- Carries one parcel (5 kg, up to 320 x 250 mm, weight up to 90 mm off the middle) on a small robot, then tips to the right so that it slides off.
- Datum: robot's centre at floor level; x left, y tail, z up.
- Tilt axis: along y at x −148, z 85; 70 degrees. The lip must then lie at least 210 mm from the centre line.
- Two arms, 8 mm wide, at y ±35, top faces at z 145, ending at x 67, with M4 threads at x −60 and 5.
- Four rubber rests at (±60, ±194), tops at z 145, 17 mm across. Deck at z 125.
- The whole parcel passes over the lip: 49 N.
- Room: turns within a 550 mm circle; no higher than z 220 when level.
- Flat plastic bags must not cling. 3,000 a year.

Ribs, bosses and a curved face in one piece, at this volume, call for a moulding. ABS is tough and cheap enough.

The floor is 3 mm thick at z 155, and the tray measures 472 x 355.6 mm. Nose and tail curl up, by 39 mm in the middle, to hold parcels while driving. The right flank rises only 11 mm, so at 70 degrees it still slopes down steeply. At full tilt it lies 234 mm out. Five fins, 3 mm high, break the contact with flat bags.

The lip overhangs the nearest screws by 118 mm: 49 x 118 = 5,800 N mm. Four webs, up to 11 mm deep, run beside the arms. With 150 mm of floor working along, they see about 17 MPa. An off-centre parcel loads one pair more and needs a test.

Tongues between the arms centre the tray with 0.4 mm of play on each side. Hollow feet meet the rests, and the screw heads sink flush.

The model, in CadQuery:

```python
"""Tray."""

import math
import cadquery as cq

DECK = 125
REST_X = 60
REST_Y = 194
REST_H = 20
RIB_TIP, RIB_DRAFT = 1.4, 0.75
COVER_HOLE = 5
TRAY = (472, 355.6, 202, 112)  # length over the humps, width, end radius, corner radius
TRAY_Z, TRAY_WALL, TRAY_EDGE = 155, 3, 0.8
END_L, END_SWEEP, END_RISE, HUMP_RISE, HUMP_HALF = 43, 48, 26, 14, 130
LIP_START, LIP_RISE = 105, 11
FIN_PITCH, FIN_L, FIN_H = 58, 52, 3
TRAY_RIB_Z, TRAY_RIB_Y, TRAY_RIM = 146, 96, (336, 280, 70)
TRAY_SCREW_X, COUNTERSINK = (-REST_X, 5), 9.2  # flush ISO 10642 M4 heads
TONGUE_X, TONGUE_Z, TONGUE_PLAY = (-40, 40), 141, 0.3  # tongues that centre the tray between the arms
WEB_OFFSET, WEB_KNEE = 9, -80  # webs on both sides of each arm, as deep as the tongues, carry the overhanging lip
ARM_Y = 35
PLATE_T = 8
ARM_TOP = 145
SIDES = (1, -1)


def four(x, y, about=(0, 0)):
    return [(about[0] + i * x, about[1] + j * y) for j in (-1, 1) for i in SIDES]


def polar(r, angle, about=(0, 0)):
    return about[0] + r * math.cos(math.radians(angle)), about[1] + r * math.sin(math.radians(angle))


def slope(angle):
    return math.tan(math.radians(angle))


RESTS, TRAY_SCREWS = four(REST_X, REST_Y), [(x, s * ARM_Y) for x in TRAY_SCREW_X for s in SIDES]


def plan(length, width, end, corner, inset=0):
    """Straight flanks, round corners and an arc across each end."""
    centre = (0, length / 2 - end)
    angle = math.degrees(math.acos((width / 2 - corner) / (end - corner)))
    flank, blend = (width / 2 - inset, polar(end - corner, angle, centre)[1]), polar(end - inset, angle, centre)
    middle = polar(corner - inset, angle / 2, (width / 2 - corner, flank[1]))
    outline = cq.Workplane("XY").moveTo(flank[0], -flank[1])
    for s in SIDES:
        outline = (
            outline.lineTo(s * flank[0], s * flank[1])
            .threePointArc((s * middle[0], s * middle[1]), (s * blend[0], s * blend[1]))
            .threePointArc((0, s * (length / 2 - inset)), (-s * blend[0], s * blend[1]))
            .threePointArc((-s * middle[0], s * middle[1]), (-s * flank[0], s * flank[1]))
        )
    return outline.close()


def rib(a, b, tip, root):
    """A drafted rib from a to b, between the heights of its tip and its root."""
    way = (b[0] - a[0], b[1] - a[1])
    half = RIB_TIP / 2 + abs(root - tip) * slope(RIB_DRAFT)
    return (
        cq.Workplane(cq.Plane(origin=(a[0], a[1], 0), xDir=(-way[1], way[0], 0), normal=(way[0], way[1], 0)))
        .polyline([(-RIB_TIP / 2, tip), (RIB_TIP / 2, tip), (half, root), (-half, root)])
        .close()
        .extrude(math.hypot(*way))
    )


def cones(points, z, bottom, top, height):
    """Upright cones that stand on the height z."""
    cone = cq.Solid.makeCone(bottom, top, height)
    return cq.Workplane("XY", origin=(0, 0, z)).pushPoints(points).eachpoint(lambda loc: cone.moved(loc), True)


def floor_end(x):
    """Where the tray's floor starts to curl up."""
    return TRAY[0] / 2 - END_L - END_SWEEP * (2 * x / TRAY[1]) ** 2


def tray_height(x, y):
    """A flat floor, curled up at nose and tail, with a low lip on the side it tips to."""
    end = max(abs(y) - floor_end(x), 0) / END_L
    lip = max(-x - LIP_START, 0) / (TRAY[1] / 2 - LIP_START)
    hump = (1 + math.cos(math.pi * min(abs(x) / HUMP_HALF, 1))) / 2
    return TRAY_Z + (END_RISE + HUMP_RISE * hump) * end**2 + LIP_RISE * lip**2


def below_tray(depth=0):
    """All that lies more than that depth under the tray's face."""
    far = TRAY[0] / 2 + 40
    sections = []
    for x in range(-210, 211, 30):
        start, floor, tip = floor_end(x) + depth / 2, tray_height(x, 0) - depth, tray_height(x, far - depth / 2) - depth
        section = (
            cq.Workplane("YZ", origin=(x, 0, 0))
            .moveTo(-start, floor)
            .lineTo(start, floor)
            .bezier([(start, floor), ((start + far) / 2, floor), (far, tip)])
            .lineTo(far, 0)
            .lineTo(-far, 0)
            .lineTo(-far, tip)
            .bezier([(-far, tip), (-(start + far) / 2, floor), (-start, floor)])
            .close()
        )
        sections.append(section.val())
    return cq.Workplane(obj=cq.Solid.makeLoft(sections))


def make_tray():
    top, rest, rim = TRAY_Z + 50, DECK + REST_H, -TRAY_RIM[1] / 2

    webs = cq.Workplane("XY")
    for s in SIDES:
        for y in (ARM_Y - WEB_OFFSET, ARM_Y + WEB_OFFSET):
            webs = webs.union(rib((rim, s * y), (REST_X, s * y), TONGUE_Z, top))
    webs = webs.intersect(  # they run out into the rim and the far rib
        cq.Workplane("XZ")
        .polyline([(rim, top), (rim, TRAY_RIB_Z), (WEB_KNEE, TONGUE_Z), (0, TONGUE_Z), (REST_X, TRAY_RIB_Z), (REST_X, top)])
        .close()
        .extrude(TRAY_RIB_Y, both=True)
    )

    # low rim round the floor
    outer, inner = (
        cq.Workplane("XY", origin=(0, 0, TRAY_RIB_Z))
        .placeSketch(
            cq.Sketch()
            .rect(TRAY_RIM[1] + s * RIB_TIP, TRAY_RIM[0] + s * RIB_TIP)
            .vertices()
            .fillet(TRAY_RIM[2] + s * RIB_TIP / 2)
        )
        .extrude(30, taper=-s * RIB_DRAFT)
        for s in SIDES
    )
    under = outer.cut(inner)
    for s in SIDES:
        under = under.union(rib((s * REST_X, -REST_Y), (s * REST_X, REST_Y), TRAY_RIB_Z, top))
        for y in (ARM_Y, TRAY_RIB_Y):
            under = under.union(rib((-TRAY_RIM[1] / 2, s * y), (TRAY_RIM[1] / 2, s * y), TRAY_RIB_Z, top))
    for x in TONGUE_X:
        under = under.union(rib((x, -ARM_Y), (x, ARM_Y), TONGUE_Z, top))
    under = under.union(webs)
    mouth = PLATE_T / 2 + TONGUE_PLAY + 5 * slope(10)
    throat = mouth - 5 * slope(10)
    for s in SIDES:  # room for the arms, with a lead-in
        y, z = s * ARM_Y, ARM_TOP + 0.5
        under = under.cut(
            cq.Workplane("YZ")
            .polyline([(y - mouth, z - 5), (y + mouth, z - 5), (y + throat, z), (y - throat, z)])
            .close()
            .extrude(REST_X, both=True)
        )
    under = under.union(cones(TRAY_SCREWS, ARM_TOP, 5, 5.3, 15))
    pads = [(REST_X, s * ARM_Y) for s in SIDES]  # hollow pads on the arms' tips
    under = under.union(cones(pads, ARM_TOP, 4.5, 4.8, 15)).cut(cones(pads, ARM_TOP, 2.6, 2.4, 15))
    # hollow feet
    under = under.union(cones(RESTS, rest, 6, 6.4, 25)).cut(cones(RESTS, rest, 4, 3.7, 25))
    under = under.intersect(below_tray(TRAY_WALL / 2))

    fins = cq.Workplane("XY")  # five fins on the lip keep flat items from clinging
    for k in range(-2, 3):
        y, x0 = k * FIN_PITCH, -TRAY[1] / 2 + (7 if abs(k) == 2 else 3)
        a, m, b = [(x, tray_height(x, y) + rise) for x, rise in ((x0, -0.5), (x0 + FIN_L / 2, FIN_H), (x0 + FIN_L, -0.5))]
        fins = fins.union(
            cq.Workplane("XZ", origin=(0, y, 0))
            .moveTo(*a)
            .threePointArc(m, b)
            .threePointArc((m[0], m[1] - FIN_H - 1), a)
            .close()
            .extrude(1, both=True)
        )

    tray = plan(*TRAY, 0.2).extrude(55, taper=-1).translate((0, 0, TRAY_Z - 5)).intersect(below_tray())
    flanks = tray.faces().filter(lambda face: abs(face.normalAt().z) < 0.1)
    tray = (
        flanks.edges()
        .filter(lambda edge: min(edge.startPoint().z, edge.endPoint().z) > TRAY_Z - 1)
        .fillet(TRAY_EDGE)
    )
    tray = tray.cut(below_tray(TRAY_WALL)).union(under).union(fins)
    return (
        tray.copyWorkplane(cq.Workplane("XY", origin=(0, 0, TRAY_Z + 1)))
        .pushPoints(TRAY_SCREWS)
        .cskHole(COVER_HOLE, COUNTERSINK + 2, 90, depth=TRAY_Z - ARM_TOP + 2)
    )


result = make_tray()
```
